The front of a robot's zoom-camera pod is closed by this plate, which also holds the window, lamps and wiper. The pod's end is 90 x 100 mm with 8 mm corners, a gasket, and M3 threads at (±38, ±44); all positions are seen from the front, from the pod's centre. A 42 mm lens looks out at (0, −8) through a pane 51 mm across and 2 mm thick, which a blade must cross. Two lamp lenses, 19 x 2 mm, sit at (±17.5, 31), a 5 mm light sensor at (0, 38), and a lamp board behind is held by M3 screws at (±29.5, 31). The wiper's motor has an M8 nose at (−26, −31) and gives up to 0.4 N·m. Dust and dripping water; 60 a year.

Everything the blade crosses has to be flush, and all of it must seal. I mill the plate from 8 mm 6061 and powder coat it.

The panes lie in seats 2 mm deep, equal to their thickness, so the blade meets no step. Each seat is 0.2 mm larger all round for the adhesive, and the glass rests on a 2.5 mm ledge. That leaves a 46 mm opening for the 42 mm lens.

The thickness comes from the threads. The lamp board's M3 holes are drilled 6 mm deep from behind and leave 2 mm of metal, so they can't leak. The wiper's M8 nose gets 8 mm of thread, and 5 mm of metal stays between it and the pane's seat.

Corner screws sit in counterbores 3.2 mm deep, so their heads are flush. A stiff plate also spreads the pull of only four screws along the gasket. The front edge is rounded by 2 mm.

The part in CadQuery (millimetres):

```python
"""Camera face plate."""

import cadquery as cq

PITCH = {3: 0.5, 4: 0.7, 5: 0.8, 6: 1.0, 8: 1.25}
TAP_DRILL = {3: 2.5, 4: 3.3, 5: 4.2, 6: 5.0, 8: 6.8}
CLEAR = {3: 3.4, 4: 4.5, 5: 5.5, 6: 6.6}  # ISO 273 medium
POD_W = 90
POD_H = 100
POD_R = 8
POD_SCREW = (38, 44)
FACE_T, FACE_EDGE, FACE_COUNTERBORE = 8, 2, (6.2, 3.2)
LENS_Z = -8
CAMERA_PANE = 51
GLASS_T = 2
GLASS_GAP, GLASS_LEDGE, CAPSULE_HOLE = 0.2, 2.5, 5.1
LAMP_X = 17.5
LAMP_Z = 31
LAMP_D = 19
LIGHT_SENSOR_AT = (0, 38)
LAMP_BOLT = 29.5
WIPER_AT = (-26, -31)


def corners(x, y):
    return [(-x, -y), (x, -y), (x, y), (-x, y)]


def blind_thread(points, size, depth):
    sketch = cq.Workplane("XY").pushPoints(points)
    thread = sketch.circle(size / 2).extrude(depth)
    drill = sketch.circle(TAP_DRILL[size] / 2).extrude(depth + 3 * PITCH[size])
    return thread.union(drill)


def glazed(body, points, d):
    """A flush seat for a bonded pane."""
    return (
        body.faces(">Z")
        .workplane(origin=(0, 0, FACE_T))
        .pushPoints(points)
        .cboreHole(d - 2 * GLASS_LEDGE, d + 2 * GLASS_GAP, GLASS_T)
    )


def face_plate():
    return (
        cq.Workplane("XY")
        .box(POD_W, POD_H, FACE_T, centered=(True, True, False))
        .edges("|Z")
        .fillet(POD_R)
        .faces(">Z")
        .edges()
        .fillet(FACE_EDGE)
        .faces(">Z")
        .workplane(origin=(0, 0, FACE_T))
        .pushPoints(corners(*POD_SCREW))
        .cboreHole(CLEAR[3], *FACE_COUNTERBORE)
    )


plate = face_plate()
plate = glazed(plate, [(0, LENS_Z)], CAMERA_PANE)
plate = glazed(plate, [(s * LAMP_X, LAMP_Z) for s in (-1, 1)], LAMP_D)
plate = (
    plate.faces(">Z")
    .workplane(origin=(0, 0, FACE_T))
    .pushPoints([LIGHT_SENSOR_AT])
    .hole(CAPSULE_HOLE)
    .faces(">Z")
    .workplane(origin=(0, 0, FACE_T))
    .pushPoints([WIPER_AT])
    .hole(8)
)
plate = plate.cut(blind_thread([(s * LAMP_BOLT, LAMP_Z) for s in (-1, 1)], 3, 4.5))

result = plate
```
